A rover wheel has its motor and reducer inside the hub. This part carries the reducer's torque out to the wheel, and is the wheel's visible centre. Heights are from the hub's outer face.

- Hub: face 296 across, with a spigot 190 across and 4 high. Four M12 threads on a 272 circle; four 6.6 holes on a 220 circle, turned 45°, open from behind.
- Reducer output: face 80 across at height 40, with six M8 threads on a 56 circle and three 8 mm pin holes, 10 deep, midway between threads.
- Reducer body: 110 across up to height 32; screw heads out to 135 across up to height 5.
- Rim: bore 250, seated at height 7, clamped by the M12 bolts.
- Torque 245 N m, peak 600.
- The hub must stay together with the wheel off.
- Outdoors; 12 a year.

The torque has to travel from a 56 mm bolt circle to a 272 mm one, over the top of the reducer. A cone does that directly. I turn it from 6061-T6, since a dozen a year pay for no die, and polish it.

The flange is 7 mm thick, which puts the rim on its seat, and the M12 bolts clamp rim, cap and hub together. A 249.4 mm step centres the rim, and a 190 mm bore sits on the hub's spigot. Inside, the cavity slopes over the reducer and leaves a wall of about 8 mm at its thinnest.

The boss is 24 mm thick under six M8 screws. At about 25 kN each and 0.15 friction they hold 6 × 25 × 0.15 × 28 mm = 630 N m, just over the peak, so three reamed holes take pins as well. That load needs class 12.9 screws, each on a hardened washer 16 mm across. A bare 13 mm head round its 9 mm hole would press on the boss with 25 kN / 69 mm² = 360 MPa, above the 275 MPa at which 6061-T6 yields, and the screws would lose their grip; the washer brings this down to about 180 MPa. Four M6 threads in the back of the cone take screws through the hub, which hold the two together when the wheel is off.

The part in build123d (millimetres):

```python
"""Hub cap. The polished cone takes the reducer's torque out to the wheel.

z runs outward along the axle; the hub's outer face lies at z = 48.
"""

import math
from build123d import *

Z = Vector(0, 0, 1)
PITCH = {3: 0.5, 4: 0.7, 5: 0.8, 6: 1, 8: 1.25, 10: 1.5, 12: 1.75, 16: 2}  # ISO 261 coarse
CLEAR = {3: 3.4, 4: 4.5, 5: 5.5, 6: 6.6, 8: 9, 10: 11, 12: 13.5}  # ISO 273 medium
DOWN = (Align.CENTER, Align.CENTER, Align.MAX)


def sin(degrees):
    return math.sin(math.radians(degrees))


def cos(degrees):
    return math.cos(math.radians(degrees))


def polar(radius, degrees):
    return radius * cos(degrees), radius * sin(degrees)


def spot(point, out=Z, along=None):
    """A place whose z points out of a face: a screw's seat, or the mouth of a hole."""
    return Location(Plane(origin=point, x_dir=along, z_dir=out))


def spots(points, z=0, out=Z):
    return [spot((x, y, z), out) for x, y in points]


def circle_of(pcd, count, z=0, out=Z, start=0):
    return spots([polar(pcd / 2, start + 360 * k / count) for k in range(count)], z, out)


def outline(corners, plane=Plane.XY, ease=fillet):
    """A sketch through corners (u, v) or (u, v, radius)."""
    points = [tuple(p[:2]) for p in corners]
    if sum(a[0] * b[1] - a[1] * b[0] for a, b in zip(points, points[1:] + points[:1])) < 0:
        points.reverse()
    with BuildSketch(plane) as sketch:
        Polygon(*points, align=None)
        for corner in corners:
            if len(corner) > 2:
                ease(sketch.vertices().sort_by_distance((*corner[:2], 0))[0], corner[2])
    return sketch.sketch


def half_section(corners):
    """The section of a turned piece through corners (r, z) or (r, z, chamfer)."""
    return outline(corners, Plane.XZ, chamfer)


def bore(mouths, d, depth, over=0):
    """Plain holes in the piece being built."""
    with Locations(*(mouth * Pos(0, 0, over) for mouth in mouths)):
        Cylinder(d / 2, depth + over, align=DOWN, mode=Mode.SUBTRACT)


def tap(mouths, size, depth, over=0):
    """Blind tapped holes: the thread, and the tap drill three pitches deeper."""
    core, end = (size - PITCH[size]) / 2, depth + 3 * PITCH[size]
    with BuildPart(mode=Mode.PRIVATE) as tool:
        revolve(half_section([(0, over), (size / 2, over), (size / 2, -depth), (core, -depth), (core, -end), (0, -end - 0.6 * core)]), Axis.Z)
    with Locations(*mouths):
        add(tool.part, mode=Mode.SUBTRACT)


def ream(mouths, d, depth):
    """Blind dowel holes: the reamed length, and the drill's point under it."""
    core, end = d / 2 - 0.15, depth + 0.5
    with BuildPart(mode=Mode.PRIVATE) as tool:
        revolve(half_section([(0, 0), (d / 2, 0), (d / 2, -depth), (core, -depth), (core, -end), (0, -end - 0.6 * core)]), Axis.Z)
    with Locations(*mouths):
        add(tool.part, mode=Mode.SUBTRACT)


RIM_T = 5
RIM_SPLIT = 60
RIM_PILOT = 250
WHEEL_PCD = 272
HUB_FLANGE_D = 296
HUB_FACE = 48
HUB_SPIGOT = 190
CAP_PCD, BOSS_PCD, BOSS_D, BOSS_Z = 220, 56, 100, 112
REDUCER_FACE = 88
BOSS_DOWEL = (8, 20)


def boss_dowels(z, out=Z):
    return circle_of(BOSS_PCD, 3, z, out, 30)


seat = RIM_SPLIT - RIM_T
with BuildPart() as cap:
    revolve(half_section([(0, REDUCER_FACE), (62, REDUCER_FACE), (62, 84), (HUB_SPIGOT / 2, 68), (HUB_SPIGOT / 2, HUB_FACE, 0.8), (HUB_FLANGE_D / 2, HUB_FACE, 0.5), (HUB_FLANGE_D / 2, seat, 0.5), (RIM_PILOT / 2 - 0.3, seat),
                          (RIM_PILOT / 2 - 0.3, 75), (BOSS_D / 2, 101), (BOSS_D / 2, BOSS_Z, 2), (0, BOSS_Z)]), Axis.Z)
    bore(circle_of(BOSS_PCD, 6, BOSS_Z), CLEAR[8], BOSS_Z - REDUCER_FACE)
    bore(circle_of(WHEEL_PCD, 4, seat), CLEAR[12], seat - HUB_FACE)
    ream(boss_dowels(REDUCER_FACE, -Z), BOSS_DOWEL[0], BOSS_DOWEL[1] / 2 + 1)
    tap(circle_of(CAP_PCD, 4, HUB_FACE, -Z, 45), 6, 14)

result = cap.part
```
